The roller deck of a hospital robot stands on four uprights in a welded frame. Design the upright. Heights are from its lower end.

- Plates are welded on at both ends, closing them; their facing surfaces are 339.6 mm apart.
- Flat cross bars, 30 mm high, are welded to its outer face, centred at 40 and 320.
- A 30 mm square tube butts against its inner face, centred at 320.
- Small lugs, also 30 mm high, are welded to one side at the same heights.
- Load: 450 N of compression, with a loaded tote at one end of the deck and a person leaning on it, plus 6.4 N m of bending.
- The frame is powder coated and cured in an oven after welding.
- 400 a year.

Strength hardly matters here; the joints do. Bars, lugs and a 30 mm tube all need flat faces to weld to, so the upright is square steel tube, 30 x 30 mm, the same width as the tube that meets it.

A 2 mm wall is enough for stitch welding without burning through. With its rounded corners the section modulus is about 1,810 mm³, so 6.4 N m gives 3.5 MPa, and 450 N over about 214 mm² adds 2 MPa. S235 has ample reserve.

The tube is sawn square to 339.6 mm, which sets the deck's height over the chassis, so the length matters more than anything else on the piece.

The end plates seal it. Air heated by welding, and again in the oven, would blow through the last seam, so a 4.2 mm vent is drilled halfway up. It goes in one wall only, turned to the inside, and is well clear of the joints at 40 and 320.

CAD program (FreeCAD, mm):

```python
"""Post."""

import FreeCAD as App
import Part
from FreeCAD import Vector

WALL = 3  # of the plastic hood over the chassis, not of this tube
HOOD_TOP = 248
SHELL_TOP = HOOD_TOP - WALL
POST = 30
POST_WALL = 2
POST_VENT = 4.2
PAD_T = 4.76
CROSS_Z = 595
PAN_T = 0.91
PAN_Z = CROSS_Z - PAN_T
POST_L = PAN_Z - SHELL_TOP - 2 * PAD_T


def rounded_bar(side, radius, length):
    """Square bar standing on the origin, its long edges rounded."""
    bar = Part.makeBox(side, side, length, Vector(-side / 2, -side / 2, 0))
    upright = [e for e in bar.Edges if e.BoundBox.ZLength > length / 2]
    return bar.makeFillet(radius, upright)


length = POST_L

tube = rounded_bar(POST, 2 * POST_WALL, length)
tube = tube.cut(rounded_bar(POST - 2 * POST_WALL, POST_WALL, length))

# vent for welding
vent = Part.makeCylinder(POST_VENT / 2, POST_WALL, Vector(POST / 2, 0, length / 2), Vector(-1, 0, 0))
tube = tube.cut(vent)

result = tube
Part.show(result)
```
